- Closes the access hole through which a cylinder's rod pin is fitted and drawn in the elbow of a subsea arm.
- The hole goes through an anodised aluminium lug 10.4 mm thick and is threaded M30x1 all the way.
- Nothing may stand out from the lug's outer face. On the inside, another link swings past 1.6 mm from the lug.
- It carries no working load, only knocks, and need not seal: the sea is on both sides.
- It must come out from the outside with a common hand tool.
- 20 a year.

With no pressure to hold, this is a threaded disc. It is 8 mm thick in a 10.4 mm lug: set flush outside, it ends 2.4 mm short of the inner face and 4 mm from the passing link. The thread has no stop, and four turns further in the plug would touch that link. So it is set with low-strength thread lock, with activator for the anodised faces, but with one small drop only, on a tenth of the thread's circumference. All round, at up to 5 MPa, it would hold with π × 30 × 7 mm² × 5 MPa × 15 mm = 49 N m, and a 5 mm key bears about 15. A tenth holds with 5 N m, and the key can still turn it out. Seven full turns of M30x1 are ample against knocks.

Aluminium 6061-T6, anodised like the lug, avoids a pair of unlike metals in seawater. The plug is turned and threaded from bar.

A 5 mm hexagon takes an ordinary key. It is broached right through, so the tool has a free exit and the chips fall out; a leak does no harm here. The outer face has a dish 22 mm across and 2 mm deep, and the thread's ends are chamfered by 0.5 mm.

The part in build123d (millimetres):

```python
"""Lug plug. A shallow dish with a hexagon socket, screwed in flush."""

from math import acos, atan2, cos, hypot, radians, sin, sqrt
from types import SimpleNamespace as Sizes
from build123d import *

LEAD_IN = 0.5
LUG_PLUG = Sizes(d=30, pitch=1, length=8, dish=22, key=5)  # closes the way to the elbow's rod pin


def polar(r, angle):
    return r * cos(radians(angle)), r * sin(radians(angle))


def circle_of(r, count, start=0):
    return [polar(r, start + 360 * k / count) for k in range(count)]


def section(points):
    """Half section of a turned piece from (radius, z); a third number is the radius of an arc to that point."""
    with BuildSketch(Plane.XZ) as sketch:
        with BuildLine():
            for a, b in zip(points, points[1:] + points[:1]):
                if len(b) == 3:
                    RadiusArc(a[:2], b[:2], b[2])
                elif a[:2] != b:
                    Line(a[:2], b)
        make_face()
    return sketch.sketch


def belt(*wheels):
    """The outline that a belt takes anticlockwise round (x, y, r): r = 0 is a corner, a negative r a hollow."""
    runs = []
    for (x0, y0, r0), (x1, y1, r1) in zip(wheels, wheels[1:] + wheels[:1]):
        out = atan2(y1 - y0, x1 - x0) - acos((r0 - r1) / hypot(x1 - x0, y1 - y0))
        runs.append(((x0 + r0 * cos(out), y0 + r0 * sin(out)), (x1 + r1 * cos(out), y1 + r1 * sin(out))))
    with BuildSketch() as sketch:
        with BuildLine():
            for (a, b), (c, _) in zip(runs, runs[1:] + runs[:1]):
                run = Line(a, b)
                if (Vector(b) - Vector(c)).length > 1e-6:
                    TangentArc(b, c, tangent=run % 1)
        make_face()
    return sketch.sketch


def slab(sketch, axis, start, end, mode=Mode.ADD):
    """Extrudes a sketch from start to end along an axis. It is drawn in y, z for X; x, z for Y; x, y for Z."""
    plane = {"X": Plane.YZ.offset(start), "Y": Plane.XZ.offset(-start), "Z": Plane.XY.offset(start)}[axis]
    way = {"X": (1, 0, 0), "Y": (0, 1, 0), "Z": (0, 0, 1)}[axis]
    extrude([face.moved(plane.location) for face in sketch.faces()], amount=end - start, dir=way, mode=mode)


def key_outline(across_flats):
    return circle_of(across_flats / sqrt(3), 6)


def lug_plug_section():
    r, top, dish = LUG_PLUG.d / 2, LUG_PLUG.length, LUG_PLUG.dish / 2
    return [(0, 0), (r - LEAD_IN, 0), (r, LEAD_IN), (r, top - LEAD_IN), (r - LEAD_IN, top), (dish, top), (dish, top - 2), (0, top - 2)]


with BuildPart() as plug:
    revolve(section(lug_plug_section()), axis=Axis.Z)
    slab(belt(*[(x, y, 0) for x, y in key_outline(LUG_PLUG.key)]), "Z", 0, LUG_PLUG.length, Mode.SUBTRACT)

result = plug.part
```
